Please design the cross piece that joins the two side plates of a robot arm's links. There are six in each arm, so we need 180 a year.

The plates are 4 mm aluminium with their inner faces 74 mm apart. An M4 × 10 countersunk screw comes through each plate, square to it and on the cross piece's axis. When the hand twists the link, the plates are pushed in opposite directions, by up to 70 N for each cross piece. It must keep the plates parallel. Boards and cable run close by, so stay within 14 mm across. Light matters, since the arm carries its own weight.

Seventy newtons across a 74 mm gap bends the piece into an S, with 70 × 37 = 2,600 N mm at each end. A 10 mm round bar with an M4 hole has a section modulus of about 96 mm³, so the stress is 27 MPa. That is low for 6061, and the 10 mm end face gives the plate a broad seat to stay square on.

It is turned from 6061 bar and faced at both ends to 74 mm, because the length sets how parallel the plates are.

Each end has an M4 thread 10 mm deep. The screw reaches 6 mm in after passing the plate, so it cannot bottom before it clamps. The rims are chamfered 0.3 mm so that no burr lifts the plate.

CAD program (CadQuery, mm):

```python
"""Arm spacer."""

import math
import cadquery as cq

PLATE_IN = 37
SPACER_D = 10
PITCH = {2.5: 0.45, 3: 0.5, 4: 0.7, 5: 0.8, 6: 1}
DRILL_POINT = 118
LEAD_IN = 0.3


def tapped(size, depth):
    """A blind thread is drilled three pitches deeper."""
    d = round(size - PITCH[size], 2)
    drilled = depth + 3 * PITCH[size]
    tip = drilled + d / 2 / math.tan(math.radians(DRILL_POINT / 2))
    return (
        cq.Workplane("XZ")
        .polyline([(0, -1), (size / 2, -1), (size / 2, depth), (d / 2, depth), (d / 2, drilled), (0, tip)])
        .close()
        .revolve(360, (0, 0), (0, 1))
    )


length = 2 * PLATE_IN
size = 4
hole = tapped(size, 2.5 * size)

result = (
    cq.Workplane("XY")
    .circle(SPACER_D / 2)
    .extrude(length)
    .faces("<Z or >Z")
    .edges()
    .chamfer(LEAD_IN)
    .cut(hole)
    .cut(hole.mirror("XY").translate((0, 0, length)))
)
```
